A magnetic sensor board reads the angle of a robot arm's joint; this part closes the joint's end over the board and carries it, and four are needed a year. Measured from the housing's round end face, 36 mm across, the shaft's magnet lies 4.5 mm inside, and the board (20.6 mm across, 1 mm thick, with two holes for M1.6 screws 14.8 mm apart) must be centred with its chip side 2.5 mm from the magnet; the housing has a 21 mm bore and six M2 threads on a 26 mm circle, and the board's lead leaves by an open notch, 3.2 mm wide and 3.5 mm deep, midway between two of them, which a soft silicone sleeve on the lead fills but for its corners. The arm works indoors over dry, dusty soil, the part carries no load, and nothing on its outside may catch a passing cable.

The part must centre a board, set its distance and keep dust out, and all of that is round work. I turn it from 7075 bar, drill it and anodise it.

A spigot of 20.98 mm fits the 21 mm bore and centres the board on the magnet. It is 1 mm high: 4.5 mm less the 2.5 mm gap and the 1 mm board.

The flange is 35 mm across, just inside the housing's edge, and lies flat over the lead's notch. It is 3 mm thick. The six M2 heads sink 2 mm into it, so they end flush and leave 1 mm of metal under them. The front edge has a 0.5 mm chamfer.

The cover alone doesn't keep all dust out. Round the lead's sleeve the notch's four corners stay open, about 0.4 mm² each, and fine dust gets in there. Once the cover is on, they must be filled with neutral-cure silicone sealant, wiped flush.

The board's two M1.6 threads are blind. With their drill points they go 3.4 mm into the 4 mm of metal there, so no dust gets in through them.

The part in FreeCAD (millimetres):

```python
"""Sensor cover. z is the joint's axis; the housing's end face lies at z = -17, and the board's side looks toward +z."""

import math
import FreeCAD as App
import Part
from FreeCAD import Vector

LEAD_IN = 0.3
PILOT_PLAY = 0.02
PITCH = {1.6: 0.35, 2: 0.4, 2.5: 0.45, 3: 0.5, 4: 0.7}
CLEAR = {1.6: 1.8, 2: 2.4, 2.5: 2.9, 3: 3.4, 4: 4.5}
COUNTERBORE = {2: 4.2, 2.5: 4.8, 3: 6, 4: 7.5}
DRILL_POINT = 140
MOUNT_FACE = -17
FRONT_FACE = -20
SENSOR_ROOM_D = 21
SENSOR_FLOOR = -16
COVER_D, COVER_SCREW_R, COVER_SCREWS, COVER_FIRST, COVER_SINK = 35, 13, 6, 30, 2
BOARD_SCREW_R = 7.4


def section(profile):
    """The corners (radius, z) of a turned profile; a third number breaks that corner."""
    points = []
    for k, (r, z, *edge) in enumerate(profile):
        for other in (profile[k - 1], profile[(k + 1) % len(profile)]) if edge else ():
            share = edge[0] / math.dist((r, z), other[:2])
            points.append((r + (other[0] - r) * share, z + (other[1] - z) * share))
        if not edge:
            points.append((r, z))
    return points


def turned(profile):
    """The half section, revolved about z."""
    points = [Vector(r, 0, z) for r, z in section(profile)]
    half = Part.Face(Part.makePolygon(points + points[:1]))
    return half.revolve(Vector(0, 0, 0), Vector(0, 0, 1), 360)


def point_of(d):
    return d / 2 / math.tan(math.radians(DRILL_POINT / 2))


def tap_depths(d, engaged):
    """How deep the thread and the drilled hole go for a screw that enters so far."""
    run = math.ceil(15 * PITCH[d] + 0.1) / 10
    return engaged + run, engaged + 2 * run


def tapped(d, engaged):
    core, (thread, depth) = d - PITCH[d], tap_depths(d, engaged)
    return turned([(0, 0), (d / 2, 0), (d / 2, -thread), (core / 2, -thread), (core / 2, -depth), (0, -depth - point_of(core))])


def polar(r, angle):
    return r * math.cos(math.radians(angle)), r * math.sin(math.radians(angle))


COVER_HOLES = [polar(COVER_SCREW_R, COVER_FIRST + k * 360 / COVER_SCREWS) for k in range(COVER_SCREWS)]
BOARD_HOLES = [(0, BOARD_SCREW_R), (0, -BOARD_SCREW_R)]
SENSOR_SPIGOT = [(0, SENSOR_FLOOR), ((SENSOR_ROOM_D - PILOT_PLAY) / 2, SENSOR_FLOOR, LEAD_IN), ((SENSOR_ROOM_D - PILOT_PLAY) / 2, MOUNT_FACE)]
COVER_PROFILE = [*SENSOR_SPIGOT, (COVER_D / 2, MOUNT_FACE), (COVER_D / 2, FRONT_FACE, 0.5), (0, FRONT_FACE)]

cover = turned(COVER_PROFILE)
for x, y in BOARD_HOLES:
    cover = cover.cut(tapped(1.6, 2).translated(Vector(x, y, SENSOR_FLOOR)))
for x, y in COVER_HOLES:
    start = Vector(x, y, FRONT_FACE)
    cover = cover.cut(Part.makeCylinder(CLEAR[2] / 2, SENSOR_FLOOR - FRONT_FACE, start))
    cover = cover.cut(Part.makeCylinder(COUNTERBORE[2] / 2, COVER_SINK, start))

result = cover
Part.show(result)
```
